Two video antennas stand in a V at the tail of our quadcopter. Design what holds them. The pilot must be able to change one after a crash.

Origin on the lower deck plate at the craft's centreline, y toward the tail, z up, sizes in mm.

- Support: two round standoffs, 5 across, at (±14, 88), between the deck plate and a top plate whose underside is at z = 20. The top plate ends at y = 92.
- Antennas: stiff stalks 3 across, with a thin coaxial lead, 1.2 across, from the lower end. The lead ends in a U.FL plug 2 across. Their axes meet at (0, 95, 15). The plane of the V leans back 27.5°, and each stalk leans 27° outward in it. Each antenna weighs 2.2 g, and its head is about 50 up the stalk.
- In front: the video transmitter ends at y = 82.8, with its antenna sockets at x = ±3, z = 5.

We need 500 a year.

The V's slanting bores and a modest volume call for printing, in nylon powder. The material is stiff, so a screw does the gripping.

A bridge 10 mm high slides over both standoffs with 0.15 mm of play. Two 3 mm legs reach from it down to the deck, so the plates trap the holder and it needs no screws of its own to the frame. The space between the legs is left for the leads to the transmitter.

Each stalk stands in a tube 5.6 mm across, with a 3.1 mm bore that ends 12 mm up the stalk's axis. The web between the tubes is slit by 0.6 mm in the plane of the V. One 2.2 × 9.5 mm tapping screw crosses the slit from behind and draws it shut, which pinches both stalks at once. Slackened, it frees either one.

Below the bores a throat 4.4 mm wide but only 2.2 mm deep stops the stalks and lets their leads through. Bores and throat are open at both ends, so the powder falls out.

CAD program (CadQuery, mm):

```python
"""Video antenna holder. A bridge on the tail standoffs, shut in between the plates, and a V of closed tubes. The web between them is slit, and a screw draws it shut.
z = 0 is the floor under the craft, 13 below the top of the deck plate."""

import math
import cadquery as cq

SKID_H = 5
ARM_T = 6
PLATE_T = 2
DECK_H = 20
Z_ARM = SKID_H
Z_PAD = Z_ARM + ARM_T
Z_DECK = Z_PAD + PLATE_T
Z_TOP = Z_DECK + DECK_H
TAIL_POST = (14, 88)
POST_D = 5
PRINT_PLAY, PRINT_GAP, SLEEVE_D = 0.15, 0.6, 7.6
TAPPING_L = 9.5
TAPPING_PILOT = 1.7
TAPPING_CLEAR = 2.4
V_AT, V_LEAN, V_BACK = (0, 95, 28), 27, 27.5  # where the video antennas' axes cross; outward and backward lean
STALK_FROM = 3.5
TUBE_TO = 12
TUBE_D, HOLDER_H = 5.6, 10
STALK_BORE, THROAT, CLAMP_AT, CLAMP_R, CLAMP_BACK = 3.1, 2.2, 7.8, 2.2, 4.3  # one screw pinches both stalks
LEG_AT, LEG_D = (7.5, 90), 3


def belt(plane, circles):
    """An outline of arcs (x, y, r) and their tangents, anticlockwise; a negative r is a hollow."""
    def touch(c, a):
        return c[0] + c[2] * math.sin(a), c[1] - c[2] * math.cos(a)

    pairs = list(zip(circles, circles[1:] + circles[:1]))
    ways = [math.atan2(b[1] - a[1], b[0] - a[0]) + math.asin((a[2] - b[2]) / math.dist(a[:2], b[:2])) for a, b in pairs]
    outline = cq.Workplane(plane).moveTo(*touch(circles[0], ways[-1]))
    for (a, b), came, goes in zip(pairs, ways[-1:] + ways, ways):
        sweep = (goes - came) % math.tau if a[2] > 0 else -((came - goes) % math.tau)
        if a[2]:
            outline = outline.threePointArc(touch(a, came + sweep / 2), touch(a, goes))
        outline = outline.lineTo(*touch(b, goes))
    return outline.close()


def across_y(half):
    """An outline from its +x half, given from front to rear."""
    return half + [(-x, y, r) for x, y, r in reversed(half) if x]


def pair(x, y):
    return [(x, y), (-x, y)]


V_FACE = cq.Plane(V_AT, xDir=(1, 0, 0), normal=(0, -math.cos(math.radians(V_BACK)), math.sin(math.radians(V_BACK))))  # the plane of the V: y up its middle, z forward


def v_plane(side):
    """z along a video antenna."""
    out = math.radians(V_LEAN)
    return cq.Plane(V_AT, xDir=V_FACE.zDir, normal=V_FACE.xDir * (side * math.sin(out)) + V_FACE.yDir * math.cos(out))


out, low = math.radians(V_LEAN), Z_TOP - HOLDER_H
holder = (
    belt(cq.Plane.XY((0, 0, low)), across_y([(4, 85, -5), (*TAIL_POST, SLEEVE_D / 2), (11, 97.8, -4), (3.5, 94.2, 2.6)]))
    .pushPoints(pair(*TAIL_POST))
    .circle(POST_D / 2 + PRINT_PLAY)
    .extrude(HOLDER_H)
)
legs = cq.Workplane("XY", origin=(0, 0, Z_DECK)).pushPoints(pair(*LEG_AT)).circle(LEG_D / 2).extrude(low - Z_DECK)
holder = holder.union(legs)
for side in (1, -1):
    holder = holder.union(cq.Workplane(v_plane(side)).circle(TUBE_D / 2).extrude(TUBE_TO))
web = belt(V_FACE, across_y([(0, -1, 2), (CLAMP_AT * math.tan(out), CLAMP_AT, 1.5)])).extrude(TUBE_D / 2 - 0.3, both=True)
clamp_seat = cq.Workplane(V_FACE).workplane(offset=-CLAMP_BACK).center(0, CLAMP_AT)
holder = (
    holder.union(web)
    .union(clamp_seat.circle(CLAMP_R).extrude(TAPPING_L + 0.2))
    .cut(clamp_seat.circle(TAPPING_PILOT / 2).extrude(TAPPING_L + 0.2))
    .cut(clamp_seat.circle(TAPPING_CLEAR / 2).extrude(CLAMP_BACK))
)

# bores, the slit between them, and the throat that stops the stalks and lets their coax through
for side in (1, -1):
    holder = holder.cut(cq.Workplane(v_plane(side)).workplane(offset=STALK_FROM).circle(STALK_BORE / 2).extrude(TUBE_TO))
slit = belt(
    V_FACE, across_y([(0, STALK_FROM, 0), (2 * TUBE_TO * math.sin(out) - 0.5, 2 * TUBE_TO * math.cos(out), 0)])
).extrude(PRINT_GAP / 2, both=True)
throat = belt(
    V_FACE, across_y([(THROAT, -HOLDER_H, 0), (THROAT, STALK_FROM - 0.5, 0), (PRINT_GAP, STALK_FROM + 1.2, 0)])
).extrude(THROAT / 2, both=True)

result = holder.cut(slit).cut(throat)
```
